- Sets the compression of a torque wrench's main spring and holds the chosen setting. Positions are from the spring's seat.
- Slides in a 20.5 mm tube bore. The tube ends 12 mm back at the lowest setting and 39 mm back at the highest.
- Spring: 20 mm outside, 12 mm inside, pushing up to 1,050 N.
- A 4.2 mm slot in the tube ends 9 mm back at the lowest setting. The piston must not turn, and must stop 3 mm beyond that setting. Nothing may pass radius 11.6 mm.
- A rotating sleeve pushes at 43 mm. Its floor is 6 mm thick with an 8.5 mm centre hole.
- Four round-ended 2.85 mm pins come through that floor at radius 6.5 mm, at 0, 72, 180 and 252 degrees, and must index it in ten steps a turn.
- An M8 knob behind the sleeve presses the pins; it needs a stem to 63 mm and must not come off.
- 20,000 per year.

The front land, 20.35 mm across and 11 mm long, guides the piston and backs the spring. A 4.1 mm cross hole 4 mm from the front takes a dowel that runs in the slot; it stops rotation and meets the slot's end at the right place.

Behind the land the body is cut to a 12 mm waist, which saves about 45 g. The rear collar is 19.8 mm, so it enters the tube at high settings without touching.

Ten conical pits in the collar's rear face receive the pins. They are 3.9 mm wide on a 4.0 mm spacing, so hardly any flat is left for a pin to rest on, and their 45-degree flanks pull the sleeve to the nearest step.

The M8 stem carries the knob, and an M4 hole in its end takes a screw and washer that keep the knob on. I turn the piston from C45, drill it, harden it and grind it.

CAD program (CadQuery, mm):

```python
"""Piston."""

from math import radians, sin, tan
import cadquery as cq

GUIDE_L = 16
GUIDE_TOP = 11.4
GUIDE_AT = 4
GUIDE_HOLE = 4.1
CHAMFER = 0.5
GRIP_X = 303
GRIP_L = 110
DIVISIONS = 10
SLEEVE_IN = 10
PISTON_D, WAIST_D, WAIST, COLLAR_D = 20.35, 12, (11, 38), 19.8  # the collar enters the tube without touching it
PISTON_L = 43
STEM_D = 8
STEM_PITCH = 1.25
KEEPER_D, KEEPER_CORE, STEM_TAP, STEM_DRILL = 4, 3.3, 9, 12  # M4 in its end
LOCK_R = 6.5
LOCK_PIN_D = 2.85
LOCK_PIN_L = 8
PIT_D = 3.9
PIT_ANGLE = 90
WASHER_T = 1.6
KNOB_THREAD_L = 10
KNOB_TURNS = 1.5
SLEEVE_X = GRIP_X + GRIP_L - SLEEVE_IN
PIT_DEPTH = PIT_D / 2 / tan(radians(PIT_ANGLE / 2))
LOCK_LIFT = PIT_DEPTH + LOCK_PIN_D / 2 * (1 - 1 / sin(radians(PIT_ANGLE / 2)))
WASHER_X = SLEEVE_X - LOCK_LIFT + LOCK_PIN_L
KNOB_X = WASHER_X + WASHER_T
KNOB_SLACK = KNOB_TURNS * STEM_PITCH
KEEPER_X = KNOB_X + KNOB_THREAD_L + KNOB_SLACK
STEM_L = KEEPER_X - SLEEVE_X


def piston_profile():
    r, collar, stem, end = PISTON_D / 2, COLLAR_D / 2, STEM_D / 2, PISTON_L + STEM_L
    return [(0, r - CHAMFER), (CHAMFER, r), (WAIST[0], r), (WAIST[0], WAIST_D / 2), (WAIST[1], WAIST_D / 2), (WAIST[1], collar),
            (PISTON_L - CHAMFER, collar), (PISTON_L, collar - CHAMFER), (PISTON_L, stem), (end - 0.8, stem), (end, stem - 0.8)]


end = PISTON_L + STEM_L
piston = (
    cq.Workplane("XY")
    .polyline([(0, 0), (end - STEM_DRILL, 0), (end - STEM_DRILL, KEEPER_CORE / 2), (end - STEM_TAP, KEEPER_CORE / 2),
               (end - STEM_TAP, KEEPER_D / 2), (end, KEEPER_D / 2), *piston_profile()[::-1]])
    .close()
    .revolve(360, (0, 0, 0), (1, 0, 0))
)

pit = cq.Solid.makeCone(0, PIT_D / 2, PIT_DEPTH, pnt=cq.Vector(0, 0, -PIT_DEPTH))
pits = (
    cq.Workplane("YZ", origin=(PISTON_L, 0, 0))
    .polarArray(LOCK_R, 0, 360, DIVISIONS)
    .eachpoint(pit, useLocalCoordinates=True)
)
guide_hole = (
    cq.Workplane("XY", origin=(GUIDE_AT, 0, GUIDE_TOP - GUIDE_L))
    .circle(GUIDE_HOLE / 2)
    .extrude(GUIDE_L)
)

result = piston.cut(pits).cut(guide_hole)
```
